This is the hollow axle on which a robot's hand rolls. Distances run along the roll axis from the wrist's centre, forward positive.

It turns in two ball bearings of 15 mm bore, at ±10 to ±15 mm. At its rear it carries the gripper's motor: face at -24.5, centring boss 16 x 2 mm, four M3 threads on a 22 mm circle. A 6 mm drive screw runs through it, with an 11 mm head from -21 to -4 mm. Thrust washers, 11 mm across, bear on the axle at -3 mm and on its front end at 43 mm, with up to 235 N each way. A hub bored 15 mm sits on it from 15 to 38 mm, with an M4 set screw at 34 mm, then the gripper's 15 mm bore.

A sensor 16 mm from the axis covers everything from -25.5 to -15 mm and sees steel within 1.5 mm. It should see steel for about half of each turn. 150 a year.

A turned steel tube can be axle, motor flange and sensor target at once, and a free-cutting grade suits the long bores. It is drilled from both ends.

The outside is 15 mm for the bearings, the hub and the gripper. Behind the rear bearing a 16.4 mm neck butts against its inner ring. The bore is 12 mm as far as -3 mm, which clears the screw's head, and 6.5 mm from there on. The step between them takes the rear thrust washer. The wall is thinnest at 1.5 mm, where 235 N gives only 235 / 64 = 4 MPa.

The flange is 4.5 mm thick, with a recess for the motor's boss and four clearance holes. Half of its rim is milled down from 15.5 to 14 mm radius. The sensor's gap is then 0.5 mm on one side and 2 mm on the other, on either side of its 1.5 mm range.

The motor's M3 button screws go in from the front of the flange. Their heads, up to 5.7 mm across, reach in to 11 - 2.85 = 8.15 mm from the axis, and the neck's radius is 8.2 mm, so they would foul a plain round neck by 0.05 mm. Four flats are therefore milled along the neck's whole length, 16 mm across and in line with the holes. They clear the heads by 0.15 mm, and the rest of the neck still butts against the bearing at 16.4 mm.

A flat, 0.5 mm deep and 8 mm long, lies under the hub's set screw.

The model, in FreeCAD:

```python
"""Roll tube."""

import math
import FreeCAD as App
import Part
from FreeCAD import Vector

LEAD = 0.5  # lead-in chamfer
FLAT = 0.5  # depth of a flat for a set screw
CLEAR = {2: 2.4, 3: 3.4, 4: 4.5, 5: 5.5}  # clearance holes
ROLL_BEARING = (15, 24, 5)
GRIP_MOTOR = {"boss": 16, "boss_h": 2, "pcd": 22, "thread": 3}
MITRE_BACK = 30
CARRIER = (30, 37, 32)  # its length is over the bearings' flanges
TUBE_FLANGE_R, TUBE_FLANGE_LIFT, TUBE_FLANGE_HIGH = 14, 1.5, (184, 356)  # half of the flange stands high
MOTOR_FACE, TUBE_FLANGE_T, TUBE_NECK = -24.5, 4.5, 16.4
TUBE_FLATS = 16  # across the neck's four flats, which clear the heads of the motor's screws
TUBE_END, TUBE_BORES, TUBE_STEP = 43, (12, 6.5), -3
HAND_X = 38


def sin(a):
    return math.sin(math.radians(a))


def cos(a):
    return math.cos(math.radians(a))


def disc(d, z0, z1):
    return Part.makeCylinder(d / 2, abs(z1 - z0), Vector(0, 0, min(z0, z1)))


def lead_in(shape, *rims, size=LEAD):
    """Chamfers the circles about z that are given as (diameter, z)."""
    circles = [e for e in shape.Edges if isinstance(e.Curve, Part.Circle)]
    return shape.makeChamfer(size, [e for e in circles if any(
        abs(2 * e.Curve.Radius - d) < 1e-3 and (e.Curve.Center - Vector(0, 0, z)).Length < 1e-3
        for d, z in rims)])


def flat_on(d, z0, z1):
    return Part.makeBox(2 * FLAT, d, abs(z1 - z0), Vector(d / 2 - FLAT, -d / 2, min(z0, z1)))


def cam_face(r, start, end, lift, z):
    """Stands high from one bearing counter-clockwise to the other; tangents lead down to its round part."""
    ramp, middle = math.degrees(math.acos(r / (r + lift))), (start + end) / 2
    high = [Vector((r + lift) * cos(way), (r + lift) * sin(way), z) for way in (start, middle, end)]
    low = [Vector(r * cos(way), r * sin(way), z) for way in (end + ramp, middle + 180, start - ramp)]
    return Part.Face(Part.Wire([
        Part.Arc(*high).toShape(),
        Part.LineSegment(high[2], low[0]).toShape(),
        Part.Arc(*low).toShape(),
        Part.LineSegment(low[2], high[0]).toShape(),
    ]))


ROLL_SET_X = (MITRE_BACK + HAND_X) / 2

motor, d = GRIP_MOTOR, ROLL_BEARING[0]
flange = cam_face(TUBE_FLANGE_R, *TUBE_FLANGE_HIGH, TUBE_FLANGE_LIFT, MOTOR_FACE).extrude(Vector(0, 0, TUBE_FLANGE_T))
tube = flange.multiFuse([
    disc(TUBE_NECK, MOTOR_FACE, -CARRIER[0] / 2),
    disc(d, MOTOR_FACE, TUBE_END),
]).removeSplitter()
for bore in (
    disc(motor["boss"] + 0.1, MOTOR_FACE, MOTOR_FACE + motor["boss_h"] + 0.2),
    disc(TUBE_BORES[0], MOTOR_FACE, TUBE_STEP),
    disc(TUBE_BORES[1], MOTOR_FACE, TUBE_END),
):
    tube = tube.cut(bore)
tube = lead_in(tube.removeSplitter(), (d, TUBE_END), (motor["boss"] + 0.1, MOTOR_FACE))
tube = tube.cut(flat_on(d, ROLL_SET_X - 4, ROLL_SET_X + 4))

flange_top = MOTOR_FACE + TUBE_FLANGE_T
hole = Part.makeCylinder(CLEAR[motor["thread"]] / 2, TUBE_FLANGE_T, Vector(motor["pcd"] / 2, 0, MOTOR_FACE))
neck_flat = Part.makeBox(
    motor["pcd"] - TUBE_FLATS, TUBE_NECK / 2, -CARRIER[0] / 2 - flange_top,
    Vector(TUBE_FLATS / 2, -TUBE_NECK / 4, flange_top))  # the neck's flat
for angle in (45, 135, 225, 315):
    for tool in (hole, neck_flat):
        tube = tube.cut(tool.rotated(Vector(0, 0, 0), Vector(0, 0, 1), angle))

result = tube.removeSplitter()
Part.show(result)
```
